- **Job:** an alternator's round steel frame stands on two feet. In each foot, two of these parts carry load from a level sole plate up to the frame, and stop the foot from tipping outward.
- **Datum:** the shaft's axis; distances are outward and down.
- **Frame:** 640 mm outside, 8 mm wall.
- **Sole plate:** 15 mm thick, top face 370 mm down, from 200 to 350 mm out.
- **Foot's web:** 12 mm plate along the shaft, from frame to sole plate. Its middle plane runs through the axis, 30 degrees from upright. This part meets its outer face.
- **Mount bolt:** 310 mm out, turned from above. The two parts stand 145 mm before and behind it.
- **Load on a foot:** 890 x 9.81 = 8.7 kN of weight, plus at most 18 kN m / 0.62 m = 29 kN in a short circuit: 37.8 kN.
- **Make:** 1,200 a year, all steel neighbours weldable.

The load enters at the mount, 310 mm out, but the web meets the sole plate at about 214 mm. Something must fill the corner outside the web, and a plate square to the shaft does that in its stiffest direction.

The saddle is laser cut from 20 mm S235 and welded to frame and sole plate; it butts on the web. Three of its edges follow them: an arc of 320 mm radius, a slope at 30 degrees and a level foot. One shape serves all four places, since a flat plate can be turned over.

The foot is 121 mm wide, from the web to 342 mm out. That leaves 8 mm of sole plate for the outer weld. The outer edge rises upright to a corner with a 20 mm radius, then slopes in to the frame.

If two saddles took the whole load, each foot would see 18,900 / (121 x 20) = 7.8 MPa. The mount lies 29 mm outside the foot's middle, which adds about 11 MPa of bending. Both are low for S235.

The model, in FreeCAD:

```python
"""Saddle."""

import math

import FreeCAD as App
import Part
from FreeCAD import Vector

MOUNT_H = 55
REAR_MOUNT = (-1120, 310, 475)
CRANK_Z = 915
BARREL_D = 640
SADDLE_T = 20
SOLE_T = 15
SOLE_Y = (200, 350)
WEB_T = 12
WEB_LEAN = 30
SADDLE_TOP = (300, -95)
SADDLE_SHOULDER = -130
SOLE_DROP = CRANK_Z - REAR_MOUNT[2] - MOUNT_H

low, toe = SOLE_T - SOLE_DROP, SOLE_Y[1] - 8
c, s = math.cos(math.radians(WEB_LEAN)), math.sin(math.radians(WEB_LEAN))
along_web = [((WEB_T / 2 - y * s) / c, y) for y in (SADDLE_TOP[1], low)]

corners = [*along_web, (toe, low), (toe, SADDLE_SHOULDER), SADDLE_TOP]
points = [Vector(x, y, -SADDLE_T / 2) for x, y in corners]
profile = Part.Face(Part.makePolygon(points + points[:1]))
saddle = profile.extrude(Vector(0, 0, SADDLE_T))

shoulder = Vector(toe, SADDLE_SHOULDER, 0)
saddle = saddle.makeFillet(20, [e for e in saddle.Edges if (e.CenterOfMass - shoulder).Length < 1e-3])

barrel = Part.makeCylinder(BARREL_D / 2, 2 * SADDLE_T, Vector(0, 0, -SADDLE_T))
saddle = saddle.cut(barrel)

result = saddle
Part.show(result)
```
